Users fill a chiller's coolant tank through a neck under a hinged hatch, without tools. Design the cap for that neck. Heights count from the neck's top land.

- The neck has a 48 x 3 mm male thread. Its land is a ring from 38 to 41 mm diameter.
- A flat rubber gasket, 45.6 mm outside, 34 mm inside and 1.5 mm thick, is glued into the cap. The land presses 0.25 mm into it.
- Air must pass in and out as the coolant level moves.
- The closed hatch is 8.8 mm above the land. On one side a steel edge stands 29.5 mm from the neck's axis, reaching up to 10 mm below the land. A sheet lies 20.5 mm below the land.
- It is turned by wet fingers.
- It meets water and ethylene glycol, from -15 to +35 °C.
- We need 1,500 a year.

At 1,500 a year a small mould pays, and it forms thread, grip and top in one shot. PA6 is tough enough for a thread that is opened often, and it withstands water and glycol. The core is a collapsible one, which frees both the thread and the gasket's recess. A core that unscrews would be trapped, since the recess beyond the thread is 48 mm wide and the thread's crests leave only 44.8 mm.

The thread is 12 mm long, four turns. It stops 1.5 mm short of the top, which leaves a plain recess for the gasket. The recess has a 1 mm corner radius, and the gasket lies 1.2 mm inside the wall, so it sits flat.

Walls are kept even so that the cap cools without sinks: the top is 2.5 mm, and 2.4 to 2.7 mm remains under the flutes. The 18 flutes are 0.7 mm deep and give wet fingers a hold. The outside tapers by about 1° to leave the cavity. Its widest diameter, 54.8 mm, passes the steel edge with 2.1 mm to spare.

A 1.5 mm hole in the middle lets the tank breathe.

The part in OpenSCAD (millimetres):

```openscad
// Tank cap. z = 0 is the underside of its top, 1.25 mm above the neck's land when the cap is closed.

$fn = 180;

NECK_THREAD = [48, 3];
CAP_GRIP = 12;
CAP_TOP = 2.5;
CAP_DS = [54.8, 54.2];
CAP_FLUTES = 18;
FLUTE_CIRCLE = 59;
FLUTE_RADII = [2.8, 3.1];
CAP_VENT = 1.5;
CAP_GASKET = 1.5;

d = NECK_THREAD[0];
low = -CAP_GRIP - CAP_GASKET;
eps = 0.01;

function unit(v) = v / norm(v);

// The arc of radius r that rounds corner b between its neighbours a and c.
function rounded(a, b, c, r, steps = 24) =
    let (
        u = unit(a - b),
        v = unit(c - b),
        half = acos(u * v) / 2,
        centre = b + unit(u + v) * r / sin(half),
        from = b + u * r / tan(half) - centre,
        start = atan2(from[1], from[0]),
        sweep = -sign(cross(u, v)) * (180 - 2 * half)
    )
    [for (i = [0 : steps])
        let (t = start + sweep * i / steps)
        centre + r * [cos(t), sin(t)]];

// A body of revolution about z, from the [diameter, z, fillet radius] corners of its section.
module turned(profile) {
    n = len(profile);
    pts = [for (p = profile) [p[0] / 2, p[1]]];
    rotate_extrude()
        polygon([
            for (i = [0 : n - 1])
                each profile[i][2] > 0
                    ? rounded(pts[(i + n - 1) % n], pts[i], pts[(i + 1) % n], profile[i][2])
                    : [pts[i]]
        ]);
}

difference() {
    turned([
        [d, low, 0],
        [CAP_DS[0], low, 0],
        [CAP_DS[1], CAP_TOP, 2],
        [0, CAP_TOP, 0],
        [0, 0, 0],
        [d, 0, 1]
    ]);

    // grip flutes
    for (i = [0 : CAP_FLUTES - 1])
        rotate([0, 0, (i + 0.5) * 360 / CAP_FLUTES])
            translate([FLUTE_CIRCLE / 2, 0, low - eps])
                cylinder(r1 = FLUTE_RADII[0], r2 = FLUTE_RADII[1], h = CAP_TOP - low + 2 * eps);

    // vent
    translate([0, 0, -eps])
        cylinder(d = CAP_VENT, h = CAP_TOP + 2 * eps);
}
```
